A lamp's pole comes in two sections, and the buyer screws them together by hand at this joint. Take the upper end face of the lower tube as datum: that tube is 24 mm outside and 22.2 mm in the bore, and the joint must be fixed in it for good. The upper section ends in a flat 24 mm rim with an M16 x 1.5 internal thread, 16 mm deep, and must stand straight and tight on this part. Up to 10.7 Nm of bending crosses the joint. A flat mains cord, 5.6 x 2.8 mm, runs through the middle and is pulled through at assembly. The seam is in plain view, indoors. Yearly need: 20,000.

I turn this from free-cutting steel bar, as one piece with a spigot, a collar and a threaded shank. The spigot is 15 mm long and knurled to 22.28 mm, 0.08 over the tube's bore, so it presses in and grips. Its last 2 mm taper to 21.6 mm to find the bore.

The 3 mm collar has the tube's diameter. It stops the pressing and shows as a neat band at the seam. The shank is 14 mm long, short of the 16 mm thread above, so the rim lands on the collar before the thread bottoms. A relief, 13.8 mm across and 2.5 wide, lets the threading tool run out. Shank and shoulder are cut in one grip, so the pole stands straight.

The bore is 11 mm, with both mouths chamfered for the cord. The weakest section, at the relief, sees 10.7 Nm / 154 mm³ = 70 MPa.

The model, in CadQuery:

```python
"""Pole coupling."""

import cadquery as cq

LEAD = 0.6
POLE_M, POLE_P = 16, 1.5  # M16x1.5
POLE_D = 24
COLLAR_H = 3
KNURL_D, SPIGOT_IN, PILOT_D, PILOT_L = 22.28, 15, 21.6, 2  # the spigot is pressed into the lower tube
NIPPLE_BORE = 11
SHANK_L, RELIEF_D, RELIEF_W = 14, 13.8, 2.5  # threaded shank and its relief
LINK_SINK = 0.4


def pole_fitting(rim_h):
    """A rim that seats on a tube's end, over a knurled spigot with a tapered pilot."""
    return (
        cq.Workplane("XZ")
        .polyline([
            (0, -SPIGOT_IN),
            (PILOT_D / 2, -SPIGOT_IN),
            (KNURL_D / 2, PILOT_L - SPIGOT_IN),
            (KNURL_D / 2, 0),
            (POLE_D / 2, 0),
            (POLE_D / 2, rim_h),
            (0, rim_h),
        ])
        .close()
        .revolve(360, (0, 0), (0, 1))
    )


def pole_shank():
    return (
        cq.Workplane("XY")
        .circle(RELIEF_D / 2)
        .extrude(RELIEF_W)
        .faces(">Z")
        .workplane()
        .circle(POLE_M / 2)
        .extrude(SHANK_L - RELIEF_W)
        .faces(">Z")
        .edges()
        .chamfer(LEAD * POLE_P)
    )


result = (
    pole_fitting(COLLAR_H)
    .union(pole_shank().translate((0, 0, COLLAR_H)))
    .faces(">Z")
    .workplane()
    .hole(NIPPLE_BORE)
    .faces("<Z or >Z")
    .edges(cq.selectors.RadiusNthSelector(0))
    .chamfer(LINK_SINK)
)
```
